The carriage of a wall printer runs up and down a mast. This part joins its guide blocks to everything that travels with them. 150 are needed a year.

Datum: the part's middle, seen from the wall; x to the right, z up.

- Behind: two blocks at z = ±92, each 61.4 long, with M4 threads on a 26 x 26 square.
- In front: an arm that carries the head, standing edge-on at x = -30 from z = -115 to -25, with M4 threads at -105, -70 and -35.
- In front: a belt clamp at x = 23.6, with M4 threads at z = -47.5 and -17.5.
- Two covers slide over the sides, 136.5 apart inside, with M3 screws at z = 116.5, 26.5, -15 and -115.
- At both ends of travel it meets rubber buffers end-on, before the blocks reach them. It may be up to 300 high.
- Load: 230 N vertically, 410 in front.

All neighbours but the covers and buffers meet this part on two parallel faces, so it is a flat plate, laser-cut from 7.94 mm 6061, then drilled and tapped in a jig.

The load makes 230 x 0.41 = 94 N m, which the blocks, 184 apart, take as 512 N each. Bending is worst at the arm's top screw, 127 mm from the upper block's middle: 512 x 127 = 65 N m on a section 136 wide less one hole, which is 47 MPa.

The thickness also serves the covers. Their M3 threads go into the plate's edges, 8 deep, with about 2.5 mm of metal on either side.

The width is 136, which leaves the covers 0.25 mm a side. The blocks reach to ±122.7, so a height of 270 puts the plate's ends 12 mm beyond them: the plate meets the buffers, and the blocks' end caps are never struck.

CAD program (build123d, mm):

```python
"""Carriage plate, seen from the wall: x to the right, y up (the brief's z), its back on z = 0."""

import math
from functools import cache
from build123d import *

PLATE_8 = 7.94
PITCH = {3: 0.5, 4: 0.7, 5: 0.8, 6: 1.0, 8: 1.25, 10: 1.5}  # ISO metric coarse
CLEAR = {3: 3.4, 4: 4.5, 5: 5.5, 6: 6.6, 8: 9.0, 10: 11.0}  # ISO 273 medium
GUIDE_15 = dict(w=15, h=15, waist=11, pitch=60, screw=4, head=7.5, sink=5.3, top=28, gap=4.3, block_w=34, block_l=61.4, grid=26, deep=5)
BELT_PITCH = 5
PULLEY_TEETH = 20
BELT_R = PULLEY_TEETH * BELT_PITCH / (2 * math.pi)
BELT_BACK = 1.17
CARRIAGE_W, CARRIAGE_H, CARRIAGE_Z, Y_BLOCK_SPAN = 136, 270, 750, 184
INK_BOX_Z = 821.5
INK_BOX_SCREWS = 90
SHROUD_Z = 685
SHROUD_SCREWS = 100
CLAMP_Z = 717.5
CLAMP_T = 13
CLAMP_FEET = 30
CLAMP_X = -BELT_R - BELT_BACK - CLAMP_T / 2
ARM_X = 26
ARM_Z = 680
ARM_SCREWS = (-35, 0, 35)
X = Vector(1, 0, 0)
Z = Vector(0, 0, 1)
CUT, BOTH = Mode.SUBTRACT, (-1, 1)


def on(at, way=Z, x=None):
    """A place whose z axis points along way."""
    return Plane(origin=at, z_dir=way, x_dir=x).location


def grid(size, at=(0, 0)):
    """The four corners of a rectangle."""
    return [(at[0] + a * size[0] / 2, at[1] + b * size[1] / 2) for a in BOTH for b in BOTH]


def pair(at, dx, dy):
    return [(at[0] + s * dx / 2, at[1] + s * dy / 2) for s in BOTH]


@cache
def turned(*points):
    """The solid of revolution about z of an outline of (radius, z) points."""
    with BuildPart() as part:
        with BuildSketch(Plane.XZ):
            with BuildLine():
                Polyline(*points, close=True)
            make_face()
        revolve(axis=Axis.Z)
    return part.part


def tapped(d, depth, *places):
    """Blind tapped holes, drilled three pitches deeper than their thread."""
    core, drilled = (d - PITCH[d]) / 2, depth + 3 * PITCH[d]
    tool = turned((0, 0), (d / 2, 0), (d / 2, -depth), (core, -depth), (core, -drilled), (0, -drilled - 0.6 * core))
    with Locations(*places):
        add(tool, mode=CUT)


def holes(d, *places, depth=None):
    """Plain holes, right through unless a depth is given."""
    with Locations(*places):
        Hole(d / 2, depth)


@cache
def make_carriage_plate():
    edges = [z - CARRIAGE_Z + s * span / 2 for z, span in ((INK_BOX_Z, INK_BOX_SCREWS), (SHROUD_Z, SHROUD_SCREWS)) for s in BOTH]
    with BuildPart() as plate:
        with BuildSketch():
            RectangleRounded(CARRIAGE_W, CARRIAGE_H, 3)
        extrude(amount=PLATE_8)
        holes(CLEAR[4], *[p for s in BOTH for p in grid([GUIDE_15["grid"]] * 2, (0, s * Y_BLOCK_SPAN / 2))])
        holes(CLEAR[4], *[(-ARM_X - PLATE_8 / 2, ARM_Z - CARRIAGE_Z + z) for z in ARM_SCREWS])
        holes(CLEAR[4], *pair((-CLAMP_X, CLAMP_Z - CARRIAGE_Z), 0, CLAMP_FEET))
        tapped(3, 8, *[on((s * CARRIAGE_W / 2, y, PLATE_8 / 2), X * s) for s in BOTH for y in edges])
    return plate.part


result = make_carriage_plate()
```
